The hub of a two-blade unmanned helicopter joins the mast to the blade spindle and carries the flybar's rocker. Heights are from the hub's foot; x runs along the blades.

- Mast: 10 mm, ground to 9.96 mm where it enters the hub, ending at 15 mm height, with an M4 cross bolt along y at 7 mm.
- Spindle tube: 22 mm outside, along x at 68 mm. An M3 screw from above holds it and a cap.
- Rocker: a bar 14 mm wide and 12 mm high, along y at 27 mm. It swings 15° each way about x and must stop there. Its two flanged bearings are 7 mm outside and 3 mm wide.
- Two 2.5 mm pins hang from the foot at (8, 5) and (-8, -5) mm.
- 203 N lift, 21 N m, 1,400 rpm. Blade pulls balance within the spindle.
- 40 yearly.

Mast, rocker and spindle axes must stay true to each other, so one block holds all three. It is milled from 6061 on five sides, with each bore finished in one set-up.

The block is 28 mm along the blades and 82 mm high. It is 18 mm thick at the mast and widens to 28 mm round the 22 mm spindle bore, which leaves 3 mm at the sides and top.

The rocker swings in a window 20 mm wide and 17.2 mm high. That height is chosen so that the bar meets the sills at 15°: the window is its own stop. The 4 mm cheeks beside it seat the 3 mm bearings, with their flanges outside.

Below the window 18 mm remains as the mast's socket. Its bore is reamed to 9.97 mm, which leaves the 9.96 mm mast 0.01 mm of play: over 15 mm the hub can lean 0.04°, which carries the spindle 0.04 mm off the mast's axis. A plain 10 mm bore would leave 0.04 mm of play, and let the hub lean 0.15° and the spindle stand 0.16 mm off. The cross bolt passes 21 N m through 4 mm walls whose centres are 14 mm apart: 1.5 kN each, or 94 MPa under the bolt. The pins press into holes 8 mm deep.

The model, in CadQuery:

```python
"""Head block."""

import math
import cadquery as cq

CLEAR = {2: 2.2, 3: 3.4, 4: 4.5, 5: 5.5}
LEAD_IN = 0.3
TIGHT = 0.01
MAST_SLIDE_D = 9.96
HEAD_BOLT_Z = 519
SPINDLE_Z = 580
HOUSING_D = 22
HEAD_Z = 512
HEAD_HALF = (14, 9)
HEAD_TOP = 594
FLYBAR_Z = 539
SEESAW_HALF = (7, 49, 6)
SEESAW_SWING = 15
SEESAW_WINDOW = HEAD_HALF[1] * math.tan(math.radians(SEESAW_SWING)) + SEESAW_HALF[2] / math.cos(math.radians(SEESAW_SWING))
GUIDE_PINS = [(8, 5), (-8, -5)]


def seat(d, x, z):
    """Bearing seats, with a lead-in at the mouth."""
    r = (d - TIGHT) / 2
    return (
        cq.Workplane("XY", origin=(0, 0, z))
        .polyline([(-x, 0), (x, 0), (x, r + LEAD_IN), (x - LEAD_IN, r), (-x, r)])
        .close()
        .revolve(360, (0, 0, 0), (1, 0, 0))
    )


(x, y), top, flybar, spindle = HEAD_HALF, HEAD_TOP - HEAD_Z, FLYBAR_Z - HEAD_Z, SPINDLE_Z - HEAD_Z
half = [(y, 0), (y, spindle - 20), (14, spindle - 8), (14, top)]

head = (
    cq.Workplane("YZ")
    .polyline(half + [(-u, v) for u, v in half[::-1]])
    .close()
    .extrude(x, both=True)
)
head = (
    head.edges("|X")
    .edges(cq.selectors.BoxSelector((-20, -20, spindle - 21), (20, 20, spindle - 7)))
    .fillet(10)
)
head = head.edges("|X and >Z").fillet(8)

window = (
    cq.Workplane("XY", origin=(0, 0, flybar))
    .box(2 * (x - 4), 2 * y, 2 * SEESAW_WINDOW)
    .edges("|Y")
    .fillet(2.2)
)
head = head.cut(window)
head = head.cut(seat(HOUSING_D + TIGHT, x, spindle))
head = head.cut(seat(7, x, flybar))
head = head.cut(cq.Workplane("XY").circle((MAST_SLIDE_D + 0.01) / 2).extrude(flybar))  # reamed, so that the hub stands true on the mast
head = head.cut(cq.Workplane("XY").pushPoints(GUIDE_PINS).circle(2.5 / 2).extrude(8))
head = head.cut(cq.Workplane("XZ", origin=(0, 0, HEAD_BOLT_Z - HEAD_Z)).circle(4.1 / 2).extrude(y, both=True))
head = head.cut(cq.Workplane("XY", origin=(0, 0, top)).circle(CLEAR[3] / 2).extrude(-6))

result = head
```
